On the driven side of a robot arm's shoulder, a link must carry the joint's torque from the gear's output to the upper arm's spar. Both faces lie in one plane. Datum: the joint's axis, x along the arm, y up.

- Output: 35 mm face with a 9.97 mm pilot 2 mm high, a 3 mm dowel at x 10.5 that stands 2.5 mm proud, four M4 at 45° on a 21 mm circle.
- Spar: M4 threads at x 41.5 and y −8, 2 and 12. Hollow dowels, 6 mm across, stand 2.5 mm proud round the outer two.
- A 4 mm stop pin points inward at 27 mm radius, 92° below the x axis.
- A cover goes on the outside with two M2.5 screws at x 0, y ±14.2. It needs a flat face with no heads standing out.
- The arm's shell begins at x 47.2.
- Torque: 27 N m, 37 at peak.
- Yearly need: five.

The output and the spar lie in one plane, so this link can be a plate: 6.35 mm 6061, laser-cut, with the seats that locate it reamed in one set-up on the mill. The outline is a 31 mm radius disc round the output, which also leaves metal round the stop pin, and a tail that ends at x 47.

The weak point is the joint to the output. Alone, its 3 mm dowel would take 3520 N at 37 N m, and over 1.9 mm of straight wall that is 620 MPa, more than twice what the metal yields at. So the four M4 there must be class 10.9, tightened to 3.5 N m. They then press with about 4 kN each and, at a friction of 0.15, hold 25 N m. The dowel takes the other 12 at about 200 MPa, 70% of yield.

The joint to the spar comes next. The two hollow dowels stand 20 mm apart, so 37 N m loads each with 1850 N. Over about 1.9 mm of straight wall and 6 mm width that is 160 MPa, about 60% of what the metal yields at, before the screws' friction helps. Their seats are only 2.6 mm deep, because the screws' countersinks need the rest of the thickness.

All seven M4 heads are sunk, so the cover lies flat. Two curved windows take out weight. The webs between them are about 21 mm wide and see less than 7 MPa of shear.

The model, in build123d:

```python
"""Shoulder cheek."""

import math
from collections import namedtuple
from functools import cache
from build123d import *

PITCH = {2: 0.4, 2.5: 0.45, 3: 0.5, 4: 0.7, 5: 0.8, 6: 1, 8: 1.25}
CLEAR = {2: 2.4, 2.5: 2.9, 3: 3.4, 4: 4.5, 5: 5.5, 6: 6.6, 8: 9}
SINK = 2.24  # ISO 10642 head over thread
LEAD_IN, REAM_ROOM = 0.3, 0.8  # the chamfer at the mouth of each reamed hole, and how much deeper a blind one is drilled
J2 = -5.5
J3 = -0.6
Module = namedtuple("Module", "name length head spline pcd gear cup stack motor ratio rated peak stop")  # gear: the spline's two faces; stop: radius, first angle, sweep, depth of its slot
LARGE = Module("Large", length=66, head=62, spline=60, pcd=54, gear=(-14, -19), cup=43, stack=20, motor=0.55, ratio=100, rated=27, peak=37, stop=(27, -7.5, 195, 3))
OUTPUT_PCD = 21
PILOT_D = 10
DOWEL_D = 3
STOP_PIN = 4
PORT_ANGLE = 55
CHEEK_T = 6.35
CHEEK_R, CHEEK_TAIL = 31, 47
CAP_SCREW_R = 14.2
SHOULDER_SCREWS = [(41.5, -8), (41.5, 2), (41.5, 12)]  # into the spar
SLEEVE = {3: 5, 4: 6}
SLEEVE_PROUD = 2.5
UP = (0, 0, 1)
DOWN = (0, 0, -1)
BELOW = (Align.CENTER, Align.CENTER, Align.MAX)
SIDES = (1, -1)
CUT = Mode.SUBTRACT


def polar(r, angle):
    return r * math.cos(math.radians(angle)), r * math.sin(math.radians(angle))


def bolt_circle(d):
    return [polar(d / 2, 45 + 90 * k) for k in range(4)]


def on(way, points):
    """Places for holes or screws: z points out of the face."""
    return [Plane(p, z_dir=way).location for p in points]


def on_top(z, points):
    return on(UP, [(x, y, z) for x, y in points])


def under(z, points):
    return on(DOWN, [(x, y, z) for x, y in points])


def recess(spots, d, depth):
    with Locations(*spots):
        Cylinder(d / 2, depth, align=BELOW, mode=CUT)


def drill(spots, d, depth):
    recess(spots, d, depth)


def ream(spots, d, depth, blind=False):
    recess(spots, d, depth)
    with Locations(*spots):
        Cone(d / 2, d / 2 + LEAD_IN, LEAD_IN, align=BELOW, mode=CUT)
    if blind:
        recess(spots, round(d - 0.2, 1), depth + REAM_ROOM)


def tap(spots, m, depth, blind=False):
    """A thread at its major diameter; in a blind hole the tap drill goes two pitches further."""
    recess(spots, m, depth)
    if blind:
        recess(spots, round(m - PITCH[m], 1), depth + 2 * PITCH[m])


def countersink(spots, m, depth):
    recess(spots, CLEAR[m], depth)
    with Locations(*spots):
        Cone(CLEAR[m] / 2, SINK * m / 2, (SINK * m - CLEAR[m]) / 2, align=BELOW, mode=CUT)


OUTPUT_SCREWS = bolt_circle(OUTPUT_PCD)
DOWEL_AT = (OUTPUT_PCD / 2, 0)


def output_pattern(z, depth, sunk=True, stop=None):
    """The holes of a link that sits on an output flange, from its outer face at z; stop: where its stop pin stands."""
    ream(under(z - depth, [(0, 0)]), PILOT_D, depth)
    ream(under(z - depth, [DOWEL_AT]), DOWEL_D + 0.03, depth)
    countersink(on_top(z, OUTPUT_SCREWS), 4, depth) if sunk else drill(on_top(z, OUTPUT_SCREWS), CLEAR[4], depth)
    if stop:
        ream(under(z - depth, [stop]), STOP_PIN - 0.02, depth)


CAP_SCREWS = [(0, s * CAP_SCREW_R) for s in SIDES]
CHEEK_WINDOWS = [(120, 120), (-40, 80)]  # from what angle, and how far round
J2_CLOCK, J3_CLOCK = -90, 155 - PORT_ANGLE  # how the shoulder's and the elbow's gears are turned about their axes
SHOULDER_STOP, ELBOW_STOP = (polar(LARGE.stop[0], LARGE.stop[1] + turn) for turn in (J2_CLOCK - J2, J3_CLOCK + J3))


def shoulder_outline(inset=0, z=0):
    r, tail = CHEEK_R - inset, CHEEK_TAIL - inset
    with BuildSketch(Plane.XY.offset(z)) as sketch:
        Circle(r)
        Polygon((0, -r + 4), (tail, -15 + inset), (tail, 18 - inset), (0, r - 4), align=None)
        fillet([v for v in sketch.vertices() if 5 < v.X < tail - 5], 12)
        fillet(sketch.vertices().group_by(Axis.X)[-1], 2)
    return sketch.sketch


def driven_cheek(outline, screws, m, cap_screws, cap_m, stop=None):
    """Sits on an output flange; its inner face is z = 0. Hollow dowels round its first and last screw carry the joint's torque."""
    with BuildPart() as part:
        extrude(outline, CHEEK_T, dir=UP)
        if stop:  # windows under the cover take out weight
            with BuildSketch():
                for start, sweep in CHEEK_WINDOWS:
                    SlotArc(Edge.make_circle(21.5, start_angle=start, end_angle=start + sweep), 8)
            extrude(amount=CHEEK_T, mode=CUT)
        output_pattern(CHEEK_T, CHEEK_T, stop=stop)
        countersink(on_top(CHEEK_T, screws), m, CHEEK_T)
        ream(under(0, (screws[0], screws[-1])), SLEEVE[m] + 0.03, SLEEVE_PROUD + 0.1, blind=True)
        tap(on_top(CHEEK_T, cap_screws), cap_m, CHEEK_T)
    return part.part


@cache
def make_shoulder_cheek():
    return driven_cheek(shoulder_outline(), SHOULDER_SCREWS, 4, CAP_SCREWS, 2.5, SHOULDER_STOP)


result = make_shoulder_cheek()
```
